- Holds a drone's bottom plate 24 mm below its top plate, face to face.
- An M2 screw enters 5 mm from above and another 4 mm from below.
- The lowest 3 mm passes through a 4.3 mm hole in a printed guard, which it locates sideways. The guard is pushed on from below.
- Four share the floor and its transmitter, 26 g, in landings of 20 g.
- Each must be light: the craft flies at 320 g.
- 240 a year.

Load doesn't settle this piece: 0.026 × 196 = 5.1 N over four posts is about 1.3 N each. The guard's hole does. A 4 mm bar leaves 0.3 mm of play there and 1 mm of wall outside an M2 thread.

I turn it from drawn 7075-T6 bar, whose diameter stays as drawn. Both ends are faced to give the 24 mm length, since the four posts set how level the floor sits.

Each end is drilled 1.6 mm to 7.5 mm deep and tapped for 6 mm. That takes the longer, 5 mm screw with 1 mm to spare, and leaves 9 mm solid in the middle. A 2.2 mm countersink starts the screw. The 0.25 mm outer chamfer helps the guard over the end.

CAD program (FreeCAD, mm):

```python
"""Standoff."""

import FreeCAD as App
import Part
from FreeCAD import Vector

STANDOFF_D, STANDOFF_L = 4, 24
STANDOFF_THREAD, STANDOFF_DRILL, STANDOFF_CHAMFER, STANDOFF_MOUTH = 6, 7.5, 0.25, 2.2
M2 = 2
M2_TAP = 1.6

post = Part.makeCylinder(STANDOFF_D / 2, STANDOFF_L)
post = post.makeChamfer(STANDOFF_CHAMFER, [e for e in post.Edges if isinstance(e.Curve, Part.Circle)])
for base, inward in (
    (Vector(0, 0, STANDOFF_L), Vector(0, 0, -1)),
    (Vector(0, 0, 0), Vector(0, 0, 1)),
):
    post = post.cut(Part.makeCylinder(M2_TAP / 2, STANDOFF_DRILL, base, inward))
    post = post.cut(Part.makeCylinder(M2 / 2, STANDOFF_THREAD, base, inward))
    post = post.cut(Part.makeCone(STANDOFF_MOUTH / 2, 0, STANDOFF_MOUTH / 2, base, inward))

result = post.removeSplitter()
Part.show(result)
```
